This gear turns the hollow spindle that rolls a robot's claw. Distances run backward from the rear face of the spindle's rear bearing.

- Spindle: 27.32 mm diameter, with a 3 mm wide parallel key, 14 mm long and round-ended.
- A circlip on the spindle has its face at 14.5 mm. Bearing and circlip are the only endwise stops.
- Bearing inner ring: 30 mm bore, 33.8 mm outside.
- Housing wall from 0 to 2 mm, with a 37 mm hole; housing floor 23 mm from the axis, meeting the wall in a 6.5 mm radius.
- Driving pinion: module 1, 18 teeth, 20° pressure angle, 30 mm from the axis, teeth from 6 to 13 mm.
- Torque: 19 N·m at peak when driving, 43 N·m held at standstill.
- Speed: 10 turns a minute, greased.
- 60 a year.

A centre distance of 30 mm with an 18-tooth pinion leaves 42 teeth. The tips reach 22 mm and clear the floor by 1 mm, and the radius at the wall by 0.46 mm.

The held torque decides the material: 43 N·m on a 21 mm pitch radius is 2,050 N, and on teeth 7 mm wide that bends the roots with about 740 MPa. So the gear is 42CrMo4, turned, broached and hobbed, then induction-hardened, ground and blackened.

The hub is 14.5 mm long and fills the space between bearing and circlip, so no set screw is needed. At 33 mm diameter it passes the wall's 37 mm hole and bears only on the inner ring. It also gives the key its full 11 mm of straight flank. There 43 N·m makes about 240 MPa, and driving at peak 105 MPa. The bore is 27.4 mm, so the gear slides on by hand.

The model, in CadQuery:

```python
"""Spindle gear."""

from math import acos, cos, degrees, pi, radians, sin, tan
import cadquery as cq

BEARINGS = {"708": (8, 22, 7), "7002": (15, 32, 9), "6002": (15, 32, 9), "6004": (20, 42, 12), "32004": (20, 42, 15), "6803": (17, 26, 5), "3806": (30, 42, 10)}
SPUR_BACKLASH = 0.08
ROLL_FRONT = 150
ROLL_TEETH = (42, 18)
ROLL_GEAR_X = 97.5
ROLL_BEARING_W = BEARINGS["3806"][2]
ROLL_BEARINGS = (110.5, ROLL_FRONT - ROLL_BEARING_W)  # two double-row bearings, as far apart as the gears allow


def polar(r, angle):
    return r * cos(radians(angle)), r * sin(radians(angle))


def keyway_reach(d, width):
    return d / 2 + 0.4 * width + 0.2


def spur_teeth(teeth, start, width, module=1, backlash=SPUR_BACKLASH):
    """Involute teeth of 20 degrees, one of them centred on +x; the root circle must lie outside the base circle."""
    pitch = module * teeth / 2
    base, tip, root = pitch * cos(radians(20)), pitch + module, pitch - 1.25 * module
    involute = lambda r: tan(acos(base / r)) - acos(base / r)
    half = lambda r: degrees((pi * module / 2 - backlash) / (2 * pitch) + involute(pitch) - involute(r))
    radii = [root + (tip - root) * f for f in (0, 0.12, 0.35, 0.65, 1)]

    profile = cq.Workplane("XY", origin=(0, 0, start)).moveTo(*polar(root, -half(root)))
    for k in range(teeth):
        angle = k * 360 / teeth
        rising = [polar(r, angle - half(r)) for r in radii]
        falling = [polar(r, angle + half(r)) for r in reversed(radii)]
        profile = (
            profile.spline(rising[1:], includeCurrent=True)
            .threePointArc(polar(tip, angle), falling[0])
            .spline(falling[1:], includeCurrent=True)
        )
        if k < teeth - 1:
            profile = profile.lineTo(*polar(root, angle + 360 / teeth - half(root)))
    return profile.close().extrude(width)


SPINDLE_SEAT, SPINDLE_FROM = 27.4, ROLL_GEAR_X - 1.5


def make_spindle_gear():
    """Keyed to the spindle, between the circlip and the rear bearing's inner ring; z runs forward along the spindle, and that bearing's rear face is at z = 110.5."""
    length = ROLL_BEARINGS[0] - SPINDLE_FROM
    rear = cq.Workplane("XY", origin=(0, 0, SPINDLE_FROM))
    bore = rear.circle(SPINDLE_SEAT / 2).extrude(length)
    keyway = rear.box(keyway_reach(SPINDLE_SEAT, 3), 3, length, centered=(False, True, False))
    return (
        rear.circle(33 / 2)
        .extrude(length)
        .union(spur_teeth(ROLL_TEETH[0], ROLL_GEAR_X, 7))
        .cut(bore)
        .cut(keyway)
    )


result = make_spindle_gear()
```
